Close the battery tray of a toy quadcopter. Sizes in mm; z from the floor, y to the nose.
- Tray rim: z 17.25. Outline, right half: (8, 14.5), (11.45, 8), then straight back to y -39.4.
- Behind that, a raised edge surrounds the lid: inside it x ±10.75, ending in a shallow V from y -44.2 at the sides to -46.4 in the middle.
- The pack slides under a roof at z 18.5; nothing may stand above 18.3.
- Cell: top at z 16.75, may swell by 0.5. The player must be able to see swelling at the tail, near y -35, without opening the pack.
- Three tray bosses, tops at z 16.25, at (0, -42.9) and (±6.2, 11), for 1.2 x 3.5 screws with heads 2.3 across and 1.0 high.
- Only a tool may open it.
- One per toy, 200,000 toys a year.

There is 1.05 mm between the rim and the top limit, and the lid uses all of it as a flat plate. A screw head 1.0 mm high would leave almost nothing under it. So the plate dips at each screw: a short boss reaches down to the tray's boss at z 16.25, and the head sits in a recess at z 17.3. That keeps 1.05 mm of plastic under the head, whose top ends at z 18.3.

The lid follows the tray's outline and drops inside the raised edge at the tail with 0.1 mm of play. Chamfers of 0.6 mm on the nose's upper edges lead the pack into its tunnel.

The lid is moulded in clear ABS, and the plate runs unbroken over the cell at its full 1.05 mm. Open windows would show the cell too, but through them a sharp point could reach the foil, 1.55 mm below the lid's top, and a pierced lithium pouch can catch fire. A sound cell lies 0.5 mm under the plate; a swollen one presses its foil against it, and the player sees that at the tail. The mould is polished on both sides there, since a textured face would blur the view.

Clear ABS, injection moulded, is stiff enough to stay flat between three screws.

The model, in CadQuery:

```python
"""Battery lid, moulded in clear ABS: the cell shows through the unbroken plate."""

import math
import cadquery as cq

SEAM = 18.5  # underside of the roof under which the pack slides
PLAY = 0.1
SLIDE_PLAY = 0.2
PACK_TOP = SEAM - SLIDE_PLAY
PACK_WALL = 1.05
PACK_HALF = 11.45
GRIP_HALF = 11.8
GRIP_Y = -39.4
TAIL_Y = -45.1
TAIL_TIP = -47.5
PACK_SHOULDER, PACK_NOSE, PACK_NOSE_HALF, PACK_LEAD = 8, 14.5, 8, 0.6
PACK_SCREW_D = 1.2
PACK_SCREW_SEAT = 17.3
PACK_SCREWS = [(0, -42.9), (-6.2, 11), (6.2, 11)]


def plan(half):
    """A symmetric outline from its right half, given from nose to tail."""
    return [*((-x, y) for x, y in half if x), *half[::-1]]


def make_battery_lid():
    rim, boss = PACK_TOP - PACK_WALL, PACK_SCREW_SEAT - PACK_WALL
    half, slope = GRIP_HALF - PACK_WALL - PLAY, (TAIL_Y - TAIL_TIP) / GRIP_HALF
    tip = TAIL_TIP + (PACK_WALL + PLAY) * math.hypot(1, slope)
    outline = plan([
        (PACK_NOSE_HALF, PACK_NOSE),
        (PACK_HALF, PACK_SHOULDER),
        (PACK_HALF, GRIP_Y + PLAY),
        (half, GRIP_Y + PLAY),
        (half, tip + half * slope),
        (0, tip),
    ])
    nose = cq.selectors.BoxSelector(
        (-PACK_HALF, PACK_SHOULDER, PACK_TOP - 0.1),
        (PACK_HALF, PACK_NOSE + 0.1, PACK_TOP + 0.1),
    )
    lid = (
        cq.Workplane("XY", origin=(0, 0, rim))
        .polyline(outline).close()
        .extrude(PACK_WALL)
        .edges(nose).chamfer(PACK_LEAD)
    )
    cone = cq.Solid.makeCone(2, 2.2, rim - boss)
    bosses = (
        cq.Workplane("XY", origin=(0, 0, boss))
        .pushPoints(PACK_SCREWS)
        .eachpoint(lambda loc: cone.moved(loc), True)
    )
    return (
        lid.union(bosses)
        .copyWorkplane(cq.Workplane("XY", origin=(0, 0, PACK_TOP)))
        .pushPoints(PACK_SCREWS)
        .cboreHole(PACK_SCREW_D + 2 * PLAY, 2 * (PACK_SCREW_D + 0.05), PACK_TOP - PACK_SCREW_SEAT)
    )


result = make_battery_lid()
```
